Helium must not slip past the lower displacer of a cold head. It slides in a honed steel bore of 30 mm, 25 mm at 72 strokes a minute, and runs dry at about 77 K.

The seal lives on a neck of 26 mm between two shoulders 6.1 mm apart. A thin steel band spring, 0.3 mm thick and 5.8 mm high, lies round the neck and pushes outward. The space can be reached from one end before the displacer is closed, over a 24 mm thread. You may fill it with more than one ring, but make them all alike.

The pressure across it is small, only what the gas loses in the displacer. It should last 10,000 hours. We build 400 heads a year.

Bronze-filled PTFE runs dry in the cold, but shrinks much more than steel, by something like 1.5% from room temperature to 77 K. A closed ring of 30 mm would draw away from the bore and leak all round. So the ring is split, and the band spring keeps it on the wall.

The cut is 1 mm wide and grows to about 2 mm when cold. One ring alone would leak there. I use two, each 3 mm high, with their cuts on opposite sides, so that each covers the other's gap while the band closes both from behind. Together they fill 6.0 of the 6.1 mm, which leaves them free to move.

The wall is 1.5 mm. That leaves 27 mm inside, enough to pass the 24 mm thread and to hold the band.

The rings are turned, bored and parted off bronze-filled tube, a grade that wears slowly, and then split.

The model, in OpenSCAD:

```openscad
// Second seal. One of a pair with opposite gaps: each shuts the other's gap from the side, and the expander's band shuts both from behind.

$fn = 96;

BORE_2 = 30;
COLD_SEAL_T = 1.5;
COLD_SEAL_H = 3;
SEAL_SPLIT = 1;

eps = 0.01;

module band(d0, d1, z0, z1) {
    translate([0, 0, z0])
        linear_extrude(z1 - z0)
            difference() {
                circle(d = d1);
                circle(d = d0);
            }
}

d = BORE_2;
wall = COLD_SEAL_T;
height = COLD_SEAL_H;

difference() {
    band(d - 2 * wall, d, 0, height);
    translate([-SEAL_SPLIT / 2, 0, -eps])
        cube([SEAL_SPLIT, d, height + 2 * eps]);
}
```
